While lids are soldered on to nine small packages, a loose weight presses on each. This plate guides the weights.

Positions are from the fixture's centre, heights from the lower fixture plate's underside, in mm.

- Packages: 40 (x) by 30 (y), in three rows of three, 60 apart both ways; lids at height 10.4. Each lies in a pocket of the lower plate with 0.2 of play on each side.
- Weights: a 5 mm stem, 20 long, stands on each lid; above it is a 14 mm head. They must sink freely by 2 or more, with the foot within 1 of the lid's middle.
- Four steel pillars on a 180 square carry the plate at height 22. Their 5.8 mm spigots rise 4.5 into it; like spigots below stand in 6 mm holes of the lower plate.
- The lower plate is graphite, 200 square.
- Gas must reach the packages, and the operator watches the solder melt from above.
- Up to 450 °C, in vacuum or forming gas.
- 30 a year.

Nine guides must stay over nine packages from room temperature to 450 °C. The lower plate is graphite, so this one is too, and both grow alike. A stainless plate would outgrow it by about 0.7 mm at the pillars, where the play is 0.1 mm at each end of a pillar, 0.2 mm in all, and would jam.

It is 200 mm square and 5 mm thick, just more than the spigots' 4.5 mm. The weights' heads hang 3.4 mm above it, which is their room to sink. Nine 5.1 mm holes guide the 5 mm stems. Tilted as far as the hole allows, a stem's foot strays by 0.1 / 5 x 14.1 = 0.28 mm. The plate can shift by 0.1 mm on its pillars, they by 0.1 mm in the lower plate, and a package by 0.28 mm toward a corner of its pocket. Together that is 0.76 mm, and the foot is allowed 1 mm. In 5.2 mm holes the foot would stray by 0.56 mm, or 1.04 mm with the rest, which is 0.04 too much. At 450 °C the steel stems still have 0.07 mm of play in the 5.1 mm holes.

Two slots, 160 x 36 mm, lie between the rows. They let gas through and overlap by 3 mm the long edges that face another row, so the solder can be seen there. Between a slot and a guide hole 9.45 mm of graphite remain.

The plate is milled dry, since coolant would soak into the graphite and come out again in the vacuum.

CAD program (CadQuery, mm):

```python
"""Weight holder. Guides a weight over each package; gas and light pass through its slots.

z = 0 is this plate's underside, which lies at height 22 in the fixture.
"""

import cadquery as cq

BOAT_W = 200
NEST_PITCH = 60
PILLAR_SQUARE = 180
PILLAR_SEAT = 6
HOLDER_T, HOLDER_SLOT, HOLDER_BORE = 5, (160, 36), 5.1

holder = (
    cq.Workplane("XY")
    .box(BOAT_W, BOAT_W, HOLDER_T, centered=(True, True, False))
    .edges("|Z")
    .fillet(6)
    .faces(">Z")
    .workplane(origin=(0, 0, 0))
    .tag("top")
    .rarray(1, NEST_PITCH, 1, 2)
    .slot2D(*HOLDER_SLOT)
    .cutThruAll()
    .workplaneFromTagged("top")
    .rarray(PILLAR_SQUARE, PILLAR_SQUARE, 2, 2)
    .hole(PILLAR_SEAT)
    .workplaneFromTagged("top")
    .rarray(NEST_PITCH, NEST_PITCH, 3, 3)
    .hole(HOLDER_BORE)
)

result = holder
```
